Live cores, six of 3 mm and three of 2.3 mm, run from the main switch of a cable stripper down to its switch box, and need protection from cable ends and knocks. From the switch's inlet, which faces down, with x to the right, y to the rear and z up, the box's entry is at (90, −54, −370.5) and also faces down. Both have connectors for 16 mm conduit, with stops 8 mm below. A 48 mm guide tube crosses front to back at x = 24, z = −81. Clips hold the run to a leg at z = −221 and −390. Beside the leg there is room from x = −38 to −20, between a bracket and the box's lid, which must come off to the rear. One per machine, 300 a year.

Steel tube of 16 by 1.2 mm fits the connectors and resists a blow. Its 13.6 mm bore has 145 mm², and the nine cores fill 55 mm² of it, or 38%, so they can still be drawn through.

Straight down from the switch, the tube would hit the guide tube. Two bends of 35° set it 29 mm to the left, about 9 mm clear of the guide tube, and into the middle of the 18 mm space by the leg. The lid then comes off past it.

Below the lid, one right-angle bend turns it toward the box and another turns it up into the entry.

All four bends have the same 32 mm radius, twice the diameter, so one former makes them. A straight of 25 mm at each end gives the connectors a round length to grip. Zinc plating follows bending, so the coat is not strained.

The model, in build123d:

```python
"""Conduit. The origin is the switch's inlet."""

import math
from build123d import *

HEAD_HALF = 60
COMB = 4
FEED_EAR = 8
COMB_BACK = HEAD_HALF + FEED_EAR
COMB_FACE = COMB_BACK + COMB
BOX_BOTTOM = 418
CONDUIT_ENTRY = (-62, 35)
CONTROLS_Z = 826
SWITCH_X = -111
SWITCH_BODY = 75
SWITCH_ENTRY = (41, 17)
CONDUIT_D, CONDUIT_WALL, CONDUIT_R, CONDUIT_SET, CONDUIT_TAIL = 16, 1.2, 32, 35, 25  # degrees of the set, and the straight at each end
CONDUIT_X, CONDUIT_Y = -181, COMB_FACE + SWITCH_ENTRY[1]
CONNECTOR_STOP = 8
SWITCH_INLET = (SWITCH_X - SWITCH_ENTRY[0], CONDUIT_Y, CONTROLS_Z - SWITCH_BODY / 2)
PX = (1, 0, 0)
NZ = (0, 0, -1)


def tan(degrees):
    return math.tan(math.radians(degrees))


def conduit_straights():
    """The ends of each straight, from the switch down the leg and up into the box; a bend joins each to the next."""
    top, end = Vector(SWITCH_INLET) - (0, 0, CONNECTOR_STOP), Vector(*CONDUIT_ENTRY, BOX_BOTTOM - CONNECTOR_STOP)
    short, low = CONDUIT_R * tan(CONDUIT_SET / 2), end.Z - CONDUIT_TAIL - CONDUIT_R
    knee = top - (0, 0, CONDUIT_TAIL + short)
    corners = [top, knee, Vector(CONDUIT_X, CONDUIT_Y, knee.Z - (knee.X - CONDUIT_X) / tan(CONDUIT_SET)), Vector(CONDUIT_X, CONDUIT_Y, low), Vector(*CONDUIT_ENTRY, low), end]
    cuts = [0, short, short, CONDUIT_R, CONDUIT_R, 0]
    return [(a + (b - a).normalized() * first, b - (b - a).normalized() * last) for a, b, first, last in zip(corners, corners[1:], cuts, cuts[1:])]


def conduit_path(origin=(0, 0, 0)):
    straights = [[end - Vector(origin) for end in ends] for ends in conduit_straights()]
    with BuildLine(mode=Mode.PRIVATE) as path:
        for start, end in straights:
            Line(start, end)
        for (start, end), (onward, _) in zip(straights, straights[1:]):
            TangentArc(end, onward, tangent=end - start)
    return path.wire()


with BuildPart() as conduit:
    with BuildSketch(Plane((0, 0, -CONNECTOR_STOP), PX, NZ)):
        Circle(CONDUIT_D / 2)
        Circle(CONDUIT_D / 2 - CONDUIT_WALL, mode=Mode.SUBTRACT)
    sweep(path=conduit_path(SWITCH_INLET))

result = conduit.part
```
